Job: the sheet that makes up a servo motor's stator core, 100 mm long. All sizes are from the shaft axis.

The core is shrunk into a housing bored 121.8 mm, with 0.2 mm of fit. The rotor inside has eight poles, is 72 mm across and needs 1 mm of air. There are twelve teeth, the first at 0°, each with a coil of 96 turns of wire 0.73 mm over the enamel. The coils are wound in place by a 2 mm needle that enters between the teeth. Each tooth carries about 1.5 mWb, reversing at up to 200 Hz. Moulded insulators on the core's ends locate by three pegs, 2.9 mm across, on a 114 mm circle at 90°, 210° and 330°. They shrink by varying amounts.

The pack must handle as one piece before it goes into the housing. One motor takes 199 of these, so about 2.4 million a year. Below them lies one end sheet, pierced where these have their half-shears.

At 200 Hz iron loss rules the material: M400-50A electrical steel, 0.5 mm thick, bought with its insulating varnish. Millions a year mean a progressive die.

The ring is 122 mm outside and 74 mm in the bore. Teeth 10.5 mm wide carry 1.5 mWb / (10.5 x 100 mm²) = 1.43 T. With eight poles, neighbouring teeth are a third of a cycle apart, and the yoke between them carries up to 1.5 mWb / √3 = 0.87 mWb. It is 6.1 mm at its thinnest there, so 1.4 T. The slot mouths are 3 mm, enough for the needle.

The three peg holes are radial slots, 3 x 4 mm. A peg can slide in or out as the moulding shrinks, while the three together still centre and clock it.

Twelve half-shears, 2 mm across and 0.3 mm deep, press into the sheet below and hold the pack. Six sit in the teeth and six in the yoke, clear of the peg slots.

The model, in CadQuery:

```python
"""Stator lamination."""

import math
import cadquery as cq

STATOR_D = 122
SHEET, INTERLOCK_D, INTERLOCK_H, INTERLOCK_FIT = 0.5, 2, 0.3, 0.02
TEETH, STATOR_BORE, TOOTH_W = 12, 74, 10.5
SHOE_TIP, SHOE_ROOT, SLOT_FLOOR, SLOT_MOUTH, SLOT_R = 38.3, 39.8, 53, 3, 0.5
PEG_CIRCLE, PEG_SLOT_W, PEG_SLOT_L, TOOTH_LOCK_R = 114, 3, 4, 45


def polar(r, angle):
    return r * math.cos(math.radians(angle)), r * math.sin(math.radians(angle))


def turned(point, angle):
    x, y = point
    c, s = polar(1, angle)
    return x * c - y * s, x * s + y * c


TOOTH_ANGLES = [i * 360 / TEETH for i in range(TEETH)]
SLOT_ANGLES = [a + 180 / TEETH for a in TOOTH_ANGLES]
PEG_ANGLES = (90, 210, 330)
STATOR_LOCKS = [polar(TOOTH_LOCK_R if i % 2 else PEG_CIRCLE / 2, a) for i, a in enumerate(TOOTH_ANGLES)]


def slot_corners():
    """(x, y) of the corners of a slot that lies along +X."""
    half, tooth, mouth = 180 / TEETH, TOOTH_W / 2, SLOT_MOUTH / 2
    side = [(STATOR_BORE / 2 - 2, -mouth), (SHOE_TIP, -mouth),
            turned((SHOE_ROOT, tooth), -half), turned((SLOT_FLOOR, tooth), -half)]
    return [*side, (SLOT_FLOOR / math.cos(math.radians(half)), 0), *[(x, -y) for x, y in reversed(side)]]


def toothed_ring(outside, bore):
    slot = cq.Workplane("XY").polyline(slot_corners()).close().extrude(SHEET).edges("|Z").fillet(SLOT_R)
    return (
        cq.Workplane("XY")
        .circle(outside / 2)
        .circle(bore / 2)
        .extrude(SHEET)
        .polarArray(0, SLOT_ANGLES[0], 360, TEETH)
        .eachpoint(lambda loc: slot.val().moved(loc), combine="cut")
    )


def peg_slots():
    return (
        cq.Workplane("XY")
        .polarArray(PEG_CIRCLE / 2, PEG_ANGLES[0], 360, len(PEG_ANGLES))
        .slot2D(PEG_SLOT_L, PEG_SLOT_W)
        .extrude(SHEET)
    )


locks = STATOR_LOCKS
pegs = cq.Workplane("XY").pushPoints(locks).circle((INTERLOCK_D + INTERLOCK_FIT) / 2).extrude(-INTERLOCK_H)
pockets = (
    cq.Workplane("XY", origin=(0, 0, SHEET))
    .pushPoints(locks)
    .circle(INTERLOCK_D / 2)
    .extrude(-INTERLOCK_H)
)

result = toothed_ring(STATOR_D, STATOR_BORE).cut(peg_slots()).union(pegs).cut(pockets)
```
